A wire harness runs through the joints of an industrial arm and must be held firmly between them, so that each stretch twists by itself. Four places need the same support: in the base, behind two motors and inside a link.

- Each place has a flat pad with two M3 threads, 9 mm apart.
- The bundle is up to 14 mm thick. It runs square to the line of the threads, 35 mm above the pad and 2 mm beyond the nearer thread.
- A cable tie up to 5 mm wide holds it.
- Pull on the bundle: 20 N in any direction.
- The support is screwed on before the harness arrives.
- Number: 4,800 a year, so one simple pattern for all four.

One angle bracket does all four jobs. I cut it by laser from 2 mm DC01, tumble the blank, bend it once and zinc plate it.

It is 12 mm wide. The foot has two 3.4 mm holes, and the leg rises 40 mm on the far side of the bundle. Its face stands 8.5 mm from the bundle's centre, so a 14 mm bundle just fits in front of it and the tie draws it against the flat. The nearer screw is 10.5 mm from the leg, which leaves its head clear of the bend.

A slot of 5.5 × 2.5 mm sits 29 mm up. The tie goes through it, round the bundle and over the leg's top edge, so it cannot slide down.

The laser leaves the edges of the leg and its slot sharp, and the twisting bundle and the tie would chafe there. So the blanks are tumbled to an edge radius of about 0.3 mm before they are bent, with pointed stones that reach into the slot. The leg and its slot are drawn with this radius.

A 20 N pull away from the leg makes about 20 × 31 / 8 = 78 MPa just above the bend, which the steel bears.

The part in CadQuery (millimetres):

```python
"""Cable stay. z = 0 is the pad, and the bundle runs along y, with its centre above x = 0."""

import cadquery as cq

CLEAR = {2: 2.4, 3: 3.4, 4: 4.5, 5: 5.5, 6: 6.6}
STAY_THICK, STAY_WIDE, STAY_X, STAY_HIGH, STAY_TIE, STAY_HOLES = 2, 12, (-16, 8.5), 40, 35, [(-2, 0), (-11, 0)]

TIE_SLOT, TIE_SLOT_Z = (5.5, 2.5), STAY_TIE - 6
EDGE_ROUND = 0.3  # the blank is tumbled before it is bent, so that bundle and tie don't chafe

toe, heel = STAY_X[0], STAY_X[1] + STAY_THICK
bend = STAY_THICK  # inner radius

# a flat from toe to heel and a leg up from the heel
piece = (
    cq.Workplane("XZ")
    .moveTo(toe, 0)
    .lineTo(STAY_X[1] - bend, 0)
    .tangentArcPoint((heel, STAY_THICK + bend), relative=False)
    .lineTo(heel, STAY_HIGH)
    .lineTo(STAY_X[1], STAY_HIGH)
    .lineTo(STAY_X[1], STAY_THICK + bend)
    .tangentArcPoint((STAY_X[1] - bend, STAY_THICK), relative=False)
    .lineTo(toe, STAY_THICK)
    .close()
    .extrude(STAY_WIDE / 2, both=True)
)

tie_slot = (
    cq.Workplane("YZ", origin=(STAY_X[1], 0, TIE_SLOT_Z))
    .rect(*TIE_SLOT)
    .extrude(STAY_THICK)
    .edges("|X")
    .fillet(EDGE_ROUND)
)
piece = piece.cut(tie_slot)

# the leg's two faces, with the slot's rims
piece = (
    piece.faces("|X")
    .faces("not <X")
    .edges()
    .filter(lambda e: e.Center().z > 3 * STAY_THICK)
    .fillet(EDGE_ROUND)
)

holes = cq.Workplane("XY").pushPoints(STAY_HOLES).circle(CLEAR[3] / 2).extrude(STAY_THICK)

result = piece.cut(holes)
```
